Drives a drone rotor from a small, fast motor.

1. Motor shaft: 1 mm, knurled to 1.1 mm where this part is pressed on; it stands 5.5 mm out of the motor.
2. Mating gear: acetal, 66 teeth, module 0.3, 20°, profile shift -0.25, face width 2.5 mm. The centres are 11.30 mm apart.
3. Speed: the rotor should turn at 3,750 rpm when the motor turns at 27,500. The most is 2.5 mN m at 40,000 rpm.
4. The face of the mating gear lies between 2.1 and 4.6 mm from the motor's face. A plate takes up the first 1 mm.
5. The motor is fitted with this part already on it, through a 4.2 mm hole.
6. 120,000 a year.

27,500 / 3,750 is 7.33, and 66 / 7.33 gives 9 teeth. So few teeth are undercut, so I shift the profile by +0.25, which matches the gear's -0.25. It lessens the undercut and raises the root to 2.1 mm, which leaves 0.55 mm of metal round the 1 mm bore. The tip is 3.45 mm across and passes the 4.2 mm hole.

The tooth force is 2.5 / 1.35 = 1.9 N at most. Brass C360 carries that, runs well on acetal and cuts cleanly at this size. The blank is turned, drilled and parted in one set-up, so the bore runs true, and is then hobbed.

It is 3.6 mm wide against the gear's 2.5 mm, so small errors in pressing depth do not lose any face. A countersink of 1.3 mm at the motor's end leads the shaft in. The teeth are thinned by 0.03 mm for backlash.

The part in build123d (millimetres):

```python
"""Pinion. z = 0 is its end away from the motor, 5.1 mm from the motor's face; z runs toward the motor."""

import functools
import math
from build123d import *

MODULE = 0.3
PINION_TEETH = 9
PINION_SHIFT = 0.25
PINION_BACKLASH = 0.03
PINION_WIDTH = 3.6
PINION_BORE = 1
PINION_MOUTH = 1.3


def gear_face(module, teeth, shift=0.0, backlash=0.05):
    """Involute teeth of 20 degrees, with a tooth on +x."""
    pressure, pitch = math.radians(20), module * teeth / 2
    base, tip, root = pitch * math.cos(pressure), pitch + module * (1 + shift), pitch - module * (1.25 - shift)
    involute = lambda r: math.tan(a := math.acos(min(base / r, 1))) - a
    half = lambda r: (module * (math.pi / 2 + 2 * shift * math.tan(pressure)) - backlash) / (2 * pitch) + involute(pitch) - involute(r)
    at = lambda r, a: Vector(r * math.cos(a), r * math.sin(a))
    step, edges = 2 * math.pi / teeth, []
    radii = (root, (root + tip) / 2, tip)
    for k in range(teeth):
        rising, falling = [at(r, k * step - half(r)) for r in radii], [at(r, k * step + half(r)) for r in radii[::-1]]
        edges += [Edge.make_three_point_arc(*rising), Edge.make_line(rising[2], falling[0]), Edge.make_three_point_arc(*falling),
                  Edge.make_line(falling[2], at(root, (k + 1) * step - half(root)))]
    return Face(Wire(edges))


@functools.cache
def make_pinion():
    with BuildPart() as pinion:
        extrude(gear_face(MODULE, PINION_TEETH, PINION_SHIFT, PINION_BACKLASH), PINION_WIDTH, (0, 0, 1))
        with Locations((0, 0, PINION_WIDTH)):
            CounterSinkHole(PINION_BORE / 2, PINION_MOUTH / 2, counter_sink_angle=90)
    return pinion.part


result = make_pinion()
```
